- Each robot has a hollow cast arm, open at both ends; this part closes one end. 800 a year.
- Datum: the middle of the arm's end face.
- End face: 150 mm wide at mid-height, about 148 at top and bottom, 90 high.
- M4 threads, 10 mm deep, at (±64, ±35).
- At one end the arm swings past a fixed post, so nothing may stand out more than 20 mm.
- It carries no load except knocks and its screws' clamping. Indoor factory air.
- It is seen from all sides, and the same part must fit both ends.

With 800 a year of one simple visible shape, a small two-plate mould pays, and ABS is tough enough for knocks.

- The cap is a tray of 148 × 90 mm, 7 mm high, so it stays well inside the 20 mm limit.
- Its wall is 2.5 mm, growing to about 2.7 mm near the top of the sides. The sides lean by 5° outside and nearly 8° inside, which frees it from the mould, and the outer edge is rounded by 3.5 mm.
- A boss of about 8 mm surrounds each screw hole and reaches down to the arm's face. The screw then clamps plastic against metal instead of bending the tray.
- The holes taper from 4.8 to 4.5 mm for the core pins.
- The gate sits on a small upright land, 5 × 1.5 mm, outside one long wall. Fitted with that wall toward the floor, its mark is out of sight, and it stays off the seat.

The model, in CadQuery:

```python
"""End cap."""

import math
import cadquery as cq


def both_sides(*points):
    return [(x, side * y) for x, y in points for side in (1, -1)]


def four(x, y):
    return both_sides((x, y), (-x, y))


def rise(run, angle):
    return run * math.tan(math.radians(angle))


CLEAR = {3: 3.4, 4: 4.5, 5: 5.5, 6: 6.6, 8: 9}
INNER_H = 90
END_SCREWS = four(64, 35)
END_CAP_L, END_CAP_R = 148, 5
END_CAP_H, CAP_WALL = 7, 2.5
CAP_GATE_W, CAP_GATE_H = 5, 1.5  # each cap is gated on a small upright land outside its wall, clear of its seat


def outline(inset):
    """The rounded outline of the cap with every side moved inward."""
    return (
        cq.Sketch()
        .rect(END_CAP_L - 2 * inset, INNER_H - 2 * inset)
        .vertices()
        .fillet(END_CAP_R - inset)
        .reset()
    )


def cap_body(height, wall=0):
    top = outline(wall + rise(height, 5)).moved(cq.Location((0, 0, height - wall)))
    return (
        cq.Workplane("XY")
        .placeSketch(outline(wall), top)
        .loft(ruled=True)
        .faces(">Z")
        .edges()
        .fillet(3.5 - wall)
    )


height = END_CAP_H

gate = (
    cq.Workplane("XY")
    .box(CAP_GATE_W, CAP_WALL / 2, CAP_GATE_H, centered=(True, False, False))
    .translate((0, -INNER_H / 2, 0))
)

boss = cq.Solid.makeCone(3.8, 4, height - 1)
hole = cq.Solid.makeCone(CLEAR[4] / 2 + 0.15, CLEAR[4] / 2, height)
screws = cq.Workplane("XY").pushPoints(END_SCREWS)

result = (
    cap_body(height)
    .union(gate)
    .cut(cap_body(height, CAP_WALL))
    .union(screws.eachpoint(lambda loc: boss.moved(loc)))
    .cut(screws.eachpoint(lambda loc: hole.moved(loc)))
)
```
